This is the left side of a small tracked robot's frame. It carries five wheel axles and a gear motor, and holds up the deck. 3,000 a year, for dry indoor use.

Datum: inner face y = 0, +y inboard; x rearward; z up from the floor.
- M4 axle screws at (x, z) = (−111, 62), (−57.4, 30.5), (0, 30.5), (57.4, 30.5) and (114.8, 30.5). The last must adjust 4.5 mm along x.
- Gear motor on the inner face at (−25.5, 78.5): 7 mm boss, two M3 screws 17 mm apart along x.
- Deck underside at z = 112.5, from x = −69 to 75. M3 screws at x = −51 and 69, y = 5.5. Deck notches from x = −23 to 41.5 stay open.
- Stall load: 66 N at the front axle, 70 N at the rear, along the track, 42 mm outboard of the datum.
- The track runs 14 mm outboard of the datum. Keep 15 mm clear of the floor.

The end axles set the thickness, because their loads twist the plate sideways. At the front, taken to the middle of the sheet, 66 N × 40.75 mm = 2.7 N m. The nose's radius of 11 mm makes the plate 24.5 mm high at the hole, and (24.5 − 4.3) × 2.5² / 6 = 21 mm³ gives 128 MPa, under the 160 MPa yield that 5052-H32 sheet is guaranteed to have. With a radius of 8 mm the plate would be 18.2 mm high there and see about 186 MPa, 16% over, so the nose could bend for good at a stall. At the rear, 70 N × 40.75 mm = 2.85 N m. The plate is 23.4 mm high where the axle sits furthest back in its slot, and (23.4 − 4.3) × 2.5² / 6 = 19.9 mm³ gives 143 MPa. A 2 mm sheet would yield, at about 200 MPa in the nose.

Laser cutting and folding need no mould at this volume. The wall is tall in the middle, for the motor and deck, and tapers to a round nose at each end axle, where the moment comes from a single wheel. The lower edge lies at 16.5 mm.

Two tabs fold inward at the top and reach 12.5 mm inboard, enough for the deck screws and their nuts. They stop at x = −29.5 and start again at 44, which leaves the deck's notch open. The deck screw holes are drilled after folding.

Axle holes are 4.3 mm. The rear one is a slot with 4.5 mm of travel along x. The motor's boss gets a 7.3 mm hole.

The part in build123d (millimetres):

```python
"""Left plate. Its inner face lies at y = 0, and the tabs point to +y."""

from math import acos, atan2, cos, dist, sin
from build123d import *

AXLE_Z = 30.5
AXLE_STEP = 57.4  # seven links
FRONT_AXLE = (-111, 62)
DRIVE_AXIS = (-25.5, 78.5)
GROUND_AXLES = [(k * AXLE_STEP, AXLE_Z) for k in (-1, 0, 1, 2)]
AXLES = [FRONT_AXLE, *GROUND_AXLES]
REAR_AXLE = AXLES[-1]
SHEET_T, BEND_R = 2.5, 2.5  # BEND_R: inside the bend
DECK_TOP = 115
DECK_FRONT = -69
DECK_REAR = 75
DECK_SCREW_XS, DECK_SCREW_Y = (-51, 69), 67.5
PLATE_Y, PLATE_BOTTOM = 73, 16.5  # PLATE_Y: from the robot's middle to the inner face; DECK_SCREW_Y is from the middle too
TAB_TOP = DECK_TOP - SHEET_T
WALL_TOP = TAB_TOP - SHEET_T - BEND_R
WALL_REAR, WALL_FRONT_FOOT, WALL_REAR_FOOT = 83, 87, 56
NOSE_R, TAIL_R, TAIL_X, KNEE_X = 11, 11, 117.5, -58  # NOSE_R: keeps the sheet below its guaranteed yield at a stall
TABS = [(DECK_FRONT, -29.5), (44, DECK_REAR)]
TAB_L = 15
AXLE_HOLE_D = 4.3
SLOT_TRAVEL = 4.5  # for the rear axle; it takes up one link's length of track
MOTOR_SCREW_STEP = 17
MOTOR_HOLE_D = 7.3
M3_CLEAR = 3.4


def toward(point, length, angle):
    return point[0] + length * cos(angle), point[1] + length * sin(angle)


def bearing(a, b):
    return atan2(b[1] - a[1], b[0] - a[0])


def touch(point, centre, radius, hand):
    """Where a line from the point touches the circle."""
    return toward(centre, radius, bearing(centre, point) + hand * acos(radius / dist(point, centre)))


def wall_outline():
    """The upright part of a side plate, in x and height."""
    shoulder, knee, haunch = (DECK_FRONT, WALL_FRONT_FOOT), (KNEE_X, PLATE_BOTTOM), (WALL_REAR, WALL_REAR_FOOT)
    tail = (TAIL_X, PLATE_BOTTOM + TAIL_R)
    with BuildSketch() as wall:
        with BuildLine():
            upper = Polyline(touch(shoulder, FRONT_AXLE, NOSE_R, 1), shoulder, (DECK_FRONT, WALL_TOP), (WALL_REAR, WALL_TOP), haunch, touch(haunch, tail, TAIL_R, -1))
            lower = Polyline((TAIL_X, PLATE_BOTTOM), knee, touch(knee, FRONT_AXLE, NOSE_R, -1))
            ThreePointArc(upper @ 1, (TAIL_X + TAIL_R, tail[1]), lower @ 0)
            ThreePointArc(lower @ 1, (FRONT_AXLE[0] - NOSE_R, FRONT_AXLE[1]), upper @ 0)
        make_face()
        fillet([v for v in wall.vertices() if (round(v.X, 1), round(v.Y, 1)) in (shoulder, knee, haunch, (WALL_REAR, WALL_TOP))], SHEET_T)
        with Locations(*AXLES[:-1]):
            Circle(AXLE_HOLE_D / 2, mode=Mode.SUBTRACT)
        with Locations(REAR_AXLE):
            SlotCenterToCenter(SLOT_TRAVEL, AXLE_HOLE_D, mode=Mode.SUBTRACT)
        with Locations(DRIVE_AXIS):  # the gearbox's boss and screws
            Circle(MOTOR_HOLE_D / 2, mode=Mode.SUBTRACT)
            with GridLocations(MOTOR_SCREW_STEP, 0, 2, 1):
                Circle(M3_CLEAR / 2, mode=Mode.SUBTRACT)
    return wall.sketch


def tab_outline(start, end):
    """A tab from the end of its bend."""
    with BuildSketch() as tab:
        with Locations((start, 0)):
            Rectangle(end - start, TAB_L - SHEET_T - BEND_R, align=Align.MIN)
        fillet(tab.vertices().group_by(Axis.Y)[-1], SHEET_T)
    return tab.sketch


with BuildPart() as plate:
    extrude(Plane.XZ * wall_outline(), SHEET_T, dir=(0, -1, 0))
    for start, end in TABS:
        with BuildSketch(Plane.XY.offset(WALL_TOP)):
            with Locations((start, -SHEET_T)):
                Rectangle(end - start, SHEET_T, align=Align.MIN)
        revolve(axis=Axis((0, BEND_R, WALL_TOP), (-1, 0, 0)), revolution_arc=90)
        extrude(Pos(0, BEND_R, TAB_TOP) * tab_outline(start, end), -SHEET_T)
    with Locations(*[(x, PLATE_Y - DECK_SCREW_Y, TAB_TOP) for x in DECK_SCREW_XS]):
        Hole(M3_CLEAR / 2, SHEET_T)

result = plate.part
```
